Please design the left side wall of a rack drawer. It joins the floor pan to the ball slide and carries one lid hinge. Datum in mm: x from the drawer's middle (left is minus), y from its front, z from its underside.

The pan's side and the hinge leaf lie against x -198. Pan threads, M3: y 15, 70, 170, 270, 385, z 8.2. Rear cover tab, M3: y 382, z 34.3. Hinge leaf, M4 threads: y 331, 346, 361, z 34.3; it brings 17.5 N m about the hinge axis. The front cap, inside, needs M3 threads in the wall at y 12 and 37, z 34.3.

Outside sits a slide 15 wide and 35 high, centred at z 21.25, with M3 threads at y 60, 170, 278, 400. Only its inner member, 18 high, lies on the wall; the other members stand at least 3.2 off it, clear of screw heads up to 2.8 high. Its bracket crosses outward at y 2.7 to 5, 35 high. The lid's side passes at x -195. Stay inside x -225, z 0 to 42.5 and y 410. Indoors; 3,000 a year.

The slide needs a flat web to bolt to and protection above and below, which makes the wall a channel open outward: 42.5 mm high, 23 mm wide, y 4 to 410. It is 1.21 mm DC01 steel, punched, bent and powder coated. Inside the flanges there is 40.1 mm, so the 35 mm slide and its bracket have 2.5 mm above and below.

The slide's screws go in from the inner face and are countersunk, because the lid passes only 3 mm away. The cap's two threads are drawn collars that point outward and leave the inner face flat.

The hinge's outer two screws are 30 mm apart, so they share its moment as 17.5 / 0.030 = 580 N each. If clamping friction is ignored, that bears on 4 x 1.21 mm of sheet at 120 MPa. Pan and cover screws pass through plain 3.4 mm holes.

The part in OpenSCAD (millimetres):

```openscad
// Left wall.

$fn = 96;

T = 1.21;
sink_d = 5.4;
sink_hole = 3.6;
collar_h = 1.1;
tray_half = 221;
web_x = 198;
depth = 410;
height = 42.5;
wall_front = 4;
low_row = 8.2;
high_row = 34.3;
wall_window = [109, 32, 8];  // y, z, diameter
cover_tab = [370, 394];

wall_screws = [for (y = [15, 70, 170, 270, 385]) [y, low_row]];
cap_screws = [[12, high_row], [37, high_row]];
slide_ys = [60, 170, 278, 400];
slide_screws = [for (y = slide_ys) [y, height / 2]];
hinge_ys = [331, 346, 361];
hinge_screws = [for (y = hinge_ys) [y, high_row]];
tab_screws = [[(cover_tab[0] + cover_tab[1]) / 2, high_row]];

eps = 0.01;

// Rectangle with its two +x corners rounded
module section(w, h, r) {
    hull() {
        square([r, h]);
        for (y = [r, h - r])
            translate([w - r, y]) circle(r);
    }
}

// Bent sheet: a channel that opens towards -x
module channel() {
    width = tray_half - web_x;
    translate([-tray_half, depth, 0])
        rotate([90, 0, 0])
            linear_extrude(depth - wall_front)
                difference() {
                    section(width, height, 2 * T);
                    translate([-eps, T])
                        section(width - T + eps, height - 2 * T, T);
                }
}

// Inner face of the web (x -198, towards the drawer): x along y, y along z
module on_web(points) {
    translate([-web_x, 0, 0])
        rotate([90, 0, 90])
            for (p = points)
                translate([p[0], p[1], 0]) children();
}

module hole(d) {
    translate([0, 0, -(T + collar_h + eps)])
        cylinder(d = d, h = T + collar_h + 2 * eps);
}

module csk_hole(d, csk_d) {
    hole(d);
    // 90 degree countersink
    translate([0, 0, -csk_d / 2])
        cylinder(r1 = 0, r2 = csk_d / 2 + eps, h = csk_d / 2 + eps);
}

difference() {
    union() {
        channel();

        // Drawn collars, tapped M3
        on_web(cap_screws)
            translate([0, 0, -(T + collar_h)])
                cylinder(d = 3 + T, h = collar_h + T / 2);
    }

    // Holes, from the inner face of the web
    on_web(concat(wall_screws, tab_screws)) hole(3.4);
    on_web(hinge_screws) hole(4.5);
    on_web([wall_window]) hole(wall_window[2]);
    on_web(slide_screws) csk_hole(sink_hole, sink_d);
    on_web(cap_screws) hole(3);
}
```
